The driver climbs into the loader's cab over two steps on the side of a tank. Design the tread; both are alike, so we need 20 a year.

The tank wall is flat, upright and 6 mm thick. Use its outer face as datum. Two upright side plates, with inner faces 240 mm apart, reach 138 mm out from the wall and carry the tread's ends. They are set against the tread and welded on after it. Beside the wall they extend 66 mm above the tread's mid-plane, and at their outer end 32 mm.

Reckon with 1,500 N from a boot anywhere on it. Boots come loaded with wet muck, which must not build up, and a foot must not slide off the outer edge.

A boot needs a flat surface, an edge to stop it and a way out for the muck. One folded sheet gives all three: 4 mm S235, laser-cut, folded twice with a 6 mm inside radius, then welded and painted.

The tread is 134 mm deep overall and 240 mm wide, to fit between the side plates. From the tread's mid-plane, the inner flange stands 60 mm up against the tank and gives a long weld. The outer lip rises 30 mm, which is 28 mm above the surface under the boot, keeps the foot on and stiffens the free edge.

Five slots of 60 × 18 mm let mud fall through. They run outward from the tank at 44 mm pitch, leaving 26 mm bars between them.

With 1,500 N at mid-span the moment is 1,500 × 240/4 = 90 N m. The folded section, cut through the middle slot, carries that at about 21 MPa.

The bars between the slots work harder. A sole 100 mm wide rests on at least two bars' width, and they span 130 mm from flange to lip. Taken as hinged there, with the load spread along them, they see 1,500 × 130/8 = 24.4 N m. Their section modulus is 2 × 26 × 4²/6 = 139 mm³, so the stress is about 176 MPa, under the 235 MPa at which S235 yields.

CAD program (FreeCAD, mm):

```python
"""Step. x points out from the tank, whose outer face is at x = -2; y points up from the tread's mid-plane; z runs along the wall from one end of the tread."""

import FreeCAD as App
import Part
from FreeCAD import Vector

STEP = [(0, 60), (0, 0), (130, 0), (130, 30)]
STEP_W = 240
STEP_T = 4


def round_corners(shape, corners, radius):
    """Round the edges along z that stand at the corners (x, y)."""
    edges = [
        e for e in shape.Edges
        if any((e.CenterOfMass - Vector(x, y, STEP_W / 2)).Length < 1e-4 for x, y in corners)
    ]
    return shape.makeFillet(radius, edges)


def slot(x, z, length, width):
    """A slot along x, cut through the tread."""
    r = width / 2
    h = length / 2 - r
    y = -STEP_T
    a, b = Vector(x - h, y, z - r), Vector(x + h, y, z - r)
    c, d = Vector(x + h, y, z + r), Vector(x - h, y, z + r)
    wire = Part.Wire([
        Part.LineSegment(a, b).toShape(),
        Part.Arc(b, Vector(x + h + r, y, z), c).toShape(),
        Part.LineSegment(c, d).toShape(),
        Part.Arc(d, Vector(x - h - r, y, z), a).toShape(),
    ])
    return Part.Face(wire).extrude(Vector(0, 2 * STEP_T, 0))


t = STEP_T / 2
top, depth, lip = STEP[0][1], STEP[2][0], STEP[3][1]
outer = [(-t, -t), (depth + t, -t)]
inner = [(depth - t, t), (t, t)]
outline = [(-t, top)] + outer + [(depth + t, lip), (depth - t, lip)] + inner + [(t, top), (-t, top)]

part = Part.Face(Part.makePolygon([Vector(x, y, 0) for x, y in outline])).extrude(Vector(0, 0, STEP_W))
part = round_corners(part, inner, 1.5 * STEP_T)
part = round_corners(part, outer, 2.5 * STEP_T)

for k in range(5):
    part = part.cut(slot(depth / 2, STEP_W / 2 + 44 * (k - 2), 60, 18))  # mud falls through

result = part
Part.show(result)
```
